This plate closes the starboard side of a 12.7 kg underwater vehicle, which stands on its lower edge; 600 are needed a year, for sea water and sun. From the bottom panel's middle at the height of that edge, some 2 mm ahead of the edge's own middle (x forward, z up, mm), panels 12.7 thick butt against its inner face with M5 screws at x ±101, z 10 and at x ±91 and ±176, z 159, and with 4 mm dowels, 4 mm proud, at x ±116, z 10 and x ±107 and ±160, z 159; an upright thruster bears on the same face with four M3 screws on a 19 mm diamond about x 0, z 184, and pushes with 53 N on a line 50 mm inboard. Two thruster streams, 97 mm across, must cross the plate at 45° in plan about x 87 and x -98, z 103; no screw head may stand proud outside, and a haul on the tether can put 280 N into the two rear screws at z 159. The plate also offers places for two lamps, each with an M3 pivot (x 173, z 215 and x 182, z 65) and an M4 slot 18 mm from it, and spare holes: 13 for M5, three for M4 and ten for M3, eight of these in two diamonds like the thruster's about x ±119, z 179.

The plate must be stiff, yet weigh nothing in water and not corrode. HDPE sheet of 12.7 mm does this, but it must be bought UV-stabilised, as plain HDPE grows brittle in the sun. A router cuts outline, windows and holes from it without a mould.

A stream 97 mm across, cut at 45°, is 137 mm long on the plate. One large window, from about x -170 to 160 at the streams' height, takes both, but for 2 to 4 mm that its sloping upper corners clip. Smaller windows above and at the ends take off some weight in air.

The M5 heads sit in counterbores 9 mm wide and 5.2 deep, which leave 7.5 mm under them, 0.75 of it chamfered. At 280 N on two screws the bearing stress is 140/(5 x 6.75) = 4.1 MPa, low for HDPE. But the two dowels beside them, with 0.1 mm of play to the screws' 0.5, bear first, on 3.1 mm of their length: 140/(4 x 3.1) = 11 MPa, still under half of HDPE's yield of about 25 MPa. Should their holes give, the screws take over. The M3 heads need only 2 mm. The lamps' and spare holes have no counterbores, so screws there must go in from inside.

The upper lamp's pivot hole misses the window below it by only 1.6 mm and runs into that window's rounded edge, so its screw has no flat seat on that side, and the thin web may tear. Before plates are cut, that window's corner at x 182, z 211 must come down to z 207, which leaves 4.6 mm and a whole seat.

The dowel holes are blind, 4.1 mm wide and 5 deep, so the dowels locate the panels and still let the plate come off. All outer and window edges are rounded at 3 mm, for hands and cables. The inner face is cut first, with the dowel holes; the plate is then turned over once, for the outer face's edges, countersinks and counterbores.

The model, in CadQuery:

```python
"""Side plate starboard, drawn flat: x is forward, y is the brief's z, and the outer face looks toward +z. z = 0 is the middle of the sheet."""

import math
import cadquery as cq

CLEAR = {2: 2.4, 2.5: 2.9, 3: 3.4, 4: 4.5, 5: 5.5}  # clearance holes
LEAD_IN = 0.5
SHEET = 12.7
EDGE_R = 3
BOTTOM_Z, DECK_Z = 10, 159  # the side plates' screw rows
BOTTOM_SCREW_X = 101
DECK_SCREW_X = (91, 176)
PANEL_DOWEL = {"slip": 4.1, "depth": 5}  # pressed into the panels' edges, loose in the side plates
BOTTOM_DOWEL_X, DECK_DOWEL_X = 116, (107, 160)
FRAME_SEAT, PAD_SEAT = (9, 5.2), (6.2, 2)  # counterbores in the side plates' outer faces, as wide as the heads need
SIDE_OUTLINE = [(-141, 0, 28), (138, 0, 28), (220, 58, 24), (220, 135, 200), (197, 224, 24), (0, 245, 1300), (-210, 228, 26), (-237, 160, 170), (-237, 62, 24)]
SIDE_WINDOWS = [
    [(-119, 19, 20), (127, 19, 14), (174, 52, 14), (160, 100, 150), (127, 152, 9), (-139, 152, 9), (-170, 105, 150), (-186, 53, 14), (-147, 28, 60)],
    [(-218, 71, 8), (-202, 71, 8), (-160, 148, 8), (-218, 143, 13)],
    [(185, 79, 7), (201, 79, 7), (196, 139, 16), (144, 148, 8)],
    [(-199, 198, 8), (-127, 201, 8), (-128, 219, 8), (-200, 216, 8)],
    [(-85, 199, 9), (0, 203, 900), (86, 199, 9), (87, 219, 9), (0, 224, 900), (-86, 219, 9)],
    [(139, 185, 9), (181, 182, 11), (182, 211, 14), (123, 218, 7), (123, 205, 9)],
]
SIDE_SPARE_HOLES = [(x, BOTTOM_Z) for x in (-134, -50, 0, 50, 134)] + [(s * x, z) for s in (-1, 1) for x, z in ((99, 224), (48, 229), (64, 174))] + [(-217, 148), (197, 145)]
SIDE_TOP_HOLES = [(x, 229) for x in (-10, 0, 10)]
SIDE_SPARE_PADS = [(-119, 179), (119, 179)]
LAMP_PIVOTS = [((173, 215), -38, 0), ((182, 65), -66, 6)]  # hole, and the angles that its adjusting slot spans
LAMP_SLOT_R = 18
PAD_SPAN = 19
UPRIGHT_ROW = 184


def polar(radius, angle):
    return radius * math.cos(math.radians(angle)), radius * math.sin(math.radians(angle))


def outline(corners):
    """A closed wire through corners (x, y, radius), on the sheet's lower face."""
    arcs = []
    for before, (x, y, r), after in zip(corners[-1:] + corners[:-1], corners, corners[1:] + corners[:1]):
        corner = cq.Vector(x, y)
        a, b = ((cq.Vector(*p[:2]) - corner).normalized() for p in (before, after))
        half = a.getAngle(b) / 2
        arcs.append((corner + a * (r / math.tan(half)), corner + (a + b).normalized() * (r / math.sin(half) - r), corner + b * (r / math.tan(half))))
    wire = cq.Workplane("XY", origin=(0, 0, -SHEET / 2)).moveTo(arcs[-1][2].x, arcs[-1][2].y)
    for start, middle, end in arcs:
        wire = wire.lineTo(start.x, start.y).threePointArc(middle, end)
    return wire.close()


def arc_slot(pivot, radius, start, end, width):
    """A round-ended slot along an arc about pivot, on the sheet's lower face."""
    w, middle = width / 2, (start + end) / 2

    def tip(angle, turn):
        (x, y), (dx, dy) = polar(radius, angle), polar(w, angle + turn)
        return x + dx, y + dy

    return (
        cq.Workplane("XY", origin=(*pivot, -SHEET / 2))
        .moveTo(*polar(radius + w, start))
        .threePointArc(polar(radius + w, middle), polar(radius + w, end))
        .threePointArc(tip(end, 90), polar(radius - w, end))
        .threePointArc(polar(radius - w, middle), polar(radius - w, start))
        .threePointArc(tip(start, -90), polar(radius + w, start))
        .close()
    )


def sheet_face(side):
    """The workplane on the upper (1) or lower (-1) face; its y is side * y."""
    return cq.Workplane(cq.Plane(origin=(0, 0, side * SHEET / 2), xDir=(1, 0, 0), normal=(0, 0, side)))


def pad_holes(x, y, angle=0):
    return [(x + dx, y + dy) for dx, dy in (polar(PAD_SPAN / 2, angle + 90 * k) for k in range(4))]


UPRIGHT_PAD = pad_holes(0, UPRIGHT_ROW)
SIDE_SCREWS = [(s * BOTTOM_SCREW_X, BOTTOM_Z) for s in (1, -1)] + [(s * x, DECK_Z) for s in (1, -1) for x in DECK_SCREW_X]
SIDE_SMALL_HOLES = UPRIGHT_PAD + [(s * PAD_SPAN / 2, UPRIGHT_ROW + 7) for s in (-1, 1)] + [p for pad in SIDE_SPARE_PADS for p in pad_holes(*pad)] + [p for p, *_ in LAMP_PIVOTS]
SIDE_HOLES = [(CLEAR[5], 7, SIDE_SCREWS + SIDE_SPARE_HOLES), (CLEAR[4], 5.5, SIDE_TOP_HOLES), (CLEAR[3], 4.4, SIDE_SMALL_HOLES)]  # size, chamfer, places
SIDE_SEATS = [(*FRAME_SEAT, SIDE_SCREWS), (*PAD_SEAT, UPRIGHT_PAD)]  # size, depth, places
SIDE_DOWELS = [(s * BOTTOM_DOWEL_X, BOTTOM_Z) for s in (1, -1)] + [(s * x, DECK_Z) for s in (1, -1) for x in DECK_DOWEL_X]
outer = 1

plate = outline(SIDE_OUTLINE).extrude(SHEET)
for window in SIDE_WINDOWS:
    plate = plate.cut(outline(window).extrude(SHEET))
plate = plate.faces("|Z").edges().fillet(EDGE_R)

for pivot, start, end in LAMP_PIVOTS:
    plate = plate.cut(arc_slot(pivot, LAMP_SLOT_R, start, end, CLEAR[4]).extrude(SHEET))

for side in (1, -1):
    for d, mouth, holes in SIDE_HOLES:
        plate = plate.copyWorkplane(sheet_face(side)).pushPoints([(x, side * y) for x, y in holes]).cskHole(d, mouth, 90)

for d, depth, holes in SIDE_SEATS:
    plate = plate.copyWorkplane(sheet_face(outer)).pushPoints([(x, outer * y) for x, y in holes]).circle(d / 2).cutBlind(-depth)

plate = (
    plate.copyWorkplane(sheet_face(-outer))
    .pushPoints([(x, -outer * y) for x, y in SIDE_DOWELS])
    .cskHole(PANEL_DOWEL["slip"], PANEL_DOWEL["slip"] + 2 * LEAD_IN, 90, depth=PANEL_DOWEL["depth"])
)

result = plate
```
